I need the first reduction gear of a small toy drive. It takes power from the motor's pinion and passes it to the next wheel.

It turns on a fixed 2 mm steel pin between two walls 8.2 mm apart. Measured from the inner wall:
- the brass motor pinion lies at 4.1 to 7.7, with 10 teeth, module 0.5, profile shift +0.4, on a centre 10 mm away
- the next wheel lies at 0.4 to 4.4, with 30 teeth, module 0.6, shift -0.3, on a centre 12.6 mm away

All teeth are 20° involutes. The motor gives up to 0.0081 N m, and this gear runs at up to 7,300 rpm, greased, in a closed case that gets warm. It should be quiet. Two a car, so 200,000 a year.

The centres fix the teeth. Ten millimetres at module 0.5 leaves 30 teeth for the wheel, and 12.6 mm at module 0.6 leaves 12 for the pinion. The torque at the limit is 0.0081 × 3 = 0.024 N m, so the pinion's teeth see 0.024 / 0.0036 = 6.7 N.

Acetal carries that easily, runs quietly on steel and brass, and moulds both toothed rings in one piece, always in line.

Twelve teeth would be undercut, so the pinion has a shift of +0.3, and the wheel -0.4 to suit its mate. That keeps both centres standard. The pinion is 4.7 mm long and covers the next wheel's 4 mm. The wheel is 2.7 mm wide, all of it within the motor pinion's width.

The whole gear is 7.8 mm long, which leaves 0.4 mm of end play. A small hub keeps the rim off the outer wall. A ring-shaped recess 1.1 mm deep thins the web and limits sink. The bore tapers from 2.14 to 2.10 mm.

The model, in FreeCAD:

```python
"""First gear. z = 0 is the pinion's free end, 0.2 mm off the inner wall, and z runs toward the outer wall."""

import math
import FreeCAD as App
import Part
from FreeCAD import Vector

FINE, COARSE = 0.5, 0.6  # modules
PINION_TEETH = 12
WHEEL_TEETH = 30
FINE_SHIFT, COARSE_SHIFT, BACKLASH = 0.4, 0.3, 0.04
FIRST_GEAR_X = (33.7, 38.4, 41.1, 41.5)  # where pinion, wheel and hub start, and the end, from the car's middle; the inner wall is at 33.5
GEAR_BORE_D = 2.1


def slope(degrees):
    return math.tan(math.radians(degrees))


def peg(x, y, d, z0, z1, draft):
    """A boss or core pin, d across at z0, that narrows toward z1."""
    h = abs(z1 - z0)
    return Part.makeCone(d / 2, d / 2 - h * slope(draft), h, Vector(x, y, z0), Vector(0, 0, z1 - z0))


def spline(points):
    curve = Part.BSplineCurve()
    curve.interpolate(points)
    return curve.toShape()


def gear_outline(module, teeth, shift, phase=0):
    """An involute gear of 20 degrees, with a tooth on +x when phase is 0 and a gap there when it is 0.5."""
    pressure = math.radians(20)
    pitch_r = module * teeth / 2
    base, tip, root = pitch_r * math.cos(pressure), pitch_r + module * (1 + shift), pitch_r - module * (1.25 - shift)
    involute = lambda a: math.tan(a) - a
    half = lambda r: (module * (math.pi / 2 + 2 * shift * math.tan(pressure)) - BACKLASH) / (2 * pitch_r) + involute(pressure) - involute(math.acos(min(1, base / r)))
    start = max(base, root)
    radii = [start + (tip - start) * t for t in (0, 0.15, 0.4, 0.7, 1)]
    at = lambda r, a: Vector(r * math.cos(a), r * math.sin(a), 0)
    edges = []
    for k in range(teeth):
        a, step = 2 * math.pi * (k + phase) / teeth, 2 * math.pi / teeth
        low, high = a - half(start), a + half(start)
        if start > root:
            edges.append(Part.LineSegment(at(root, low), at(start, low)).toShape())
        edges.append(spline([at(r, a - half(r)) for r in radii]))
        edges.append(Part.Arc(at(tip, a - half(tip)), at(tip, a), at(tip, a + half(tip))).toShape())
        edges.append(spline([at(r, a + half(r)) for r in reversed(radii)]))
        if start > root:
            edges.append(Part.LineSegment(at(start, high), at(root, high)).toShape())
        edges.append(Part.Arc(at(root, high), at(root, a + step / 2), at(root, low + step)).toShape())
    return Part.Face(Part.Wire(edges))


def toothed(module, teeth, shift, phase, z0, z1):
    return gear_outline(module, teeth, shift, phase).translated(Vector(0, 0, z0)).extrude(Vector(0, 0, z1 - z0))


def web_relief(r0, r1, z0, z1):
    lean = 0.1
    h, base, axis = abs(z1 - z0), Vector(0, 0, z0), Vector(0, 0, z1 - z0)
    return Part.makeCone(r1, r1 - lean, h, base, axis).cut(Part.makeCone(r0, r0 + lean, h, base, axis))


pinion, wheel, hub, end = (x - FIRST_GEAR_X[0] for x in FIRST_GEAR_X)
gear = toothed(COARSE, PINION_TEETH, COARSE_SHIFT, 0, pinion, wheel).multiFuse([
    toothed(FINE, WHEEL_TEETH, -FINE_SHIFT, 0.5, wheel, hub),
    peg(0, 0, 4.4, hub, end, 2),
]).removeSplitter()
gear = gear.cut(web_relief(2.2, 5.2, hub, hub - 1.1))
gear = gear.cut(peg(0, 0, GEAR_BORE_D + 0.04, pinion, end, 0.15))

result = gear.removeSplitter()
Part.show(result)
```
